Two angular-contact bearings hold the driven end of a ballscrew in a block. This part keeps their outer rings in place. All sizes are from the screw's axis and the outer bearing's face.

- Outer rings: 32 mm outside diameter, standing 0.6 mm proud of the block. Press on the outer ring only.
- Block: four M4 threads on a 42 mm circle, at 45° to the horizontal, tightened to 2 N m.
- Through the middle turns a spacer, 18 mm diameter and 7 mm long, followed by a 22 mm locknut.
- The screw pushes towards this part with up to about 1 kN, and with about 3 kN in an end crash.
- Room: a carriage passes 25 mm above the axis; a coupling hub turns 17 mm from the bearing's face.
- 300 a year, at low cost.

The screws load this plate harder than the drive does. An M4 at 2 N m pulls about 2 / (0.2 × 0.004) = 2,500 N, so four press the rings with 10 kN, against 3 kN of thrust in a crash. Because the rings stand 0.6 mm proud, the plate spans a gap and bends between ring and screws. It is therefore 8 mm thick, in S355. The stress near the screws is estimated at 120 MPa, still to be tested.

The outline is a 44 mm square with 4 mm corners, which puts metal round the diagonal screws and stays 3 mm below the carriage. The 26 mm bore leaves a band 3 mm wide on the outer ring and clears the locknut by 2 mm all round.

It is a flat shape, so it is laser-cut from sheet; the four 4.5 mm holes are drilled.

The part in FreeCAD (millimetres):

```python
"""Bearing retainer."""

import math

import FreeCAD as App
import Part
from FreeCAD import Vector

LIP_D = 26
RETAINER_W, RETAINER_T, RETAINER_PCD = 44, 8, 42
RETAINER_HOLE_D = 4.5


def circle_of(pcd, angles=(45, 135, 225, 315)):
    return [(pcd / 2 * math.cos(math.radians(a)), pcd / 2 * math.sin(math.radians(a))) for a in angles]


plate = Part.makeBox(RETAINER_W, RETAINER_W, RETAINER_T, Vector(-RETAINER_W / 2, -RETAINER_W / 2, 0))
corners = [e for e in plate.Edges if e.BoundBox.ZLength > RETAINER_T / 2]
plate = plate.makeFillet(4, corners)

holes = [Part.makeCylinder(LIP_D / 2, RETAINER_T)]
for x, y in circle_of(RETAINER_PCD):
    holes.append(Part.makeCylinder(RETAINER_HOLE_D / 2, RETAINER_T, Vector(x, y, 0)))

result = plate.cut(holes)
Part.show(result)
```
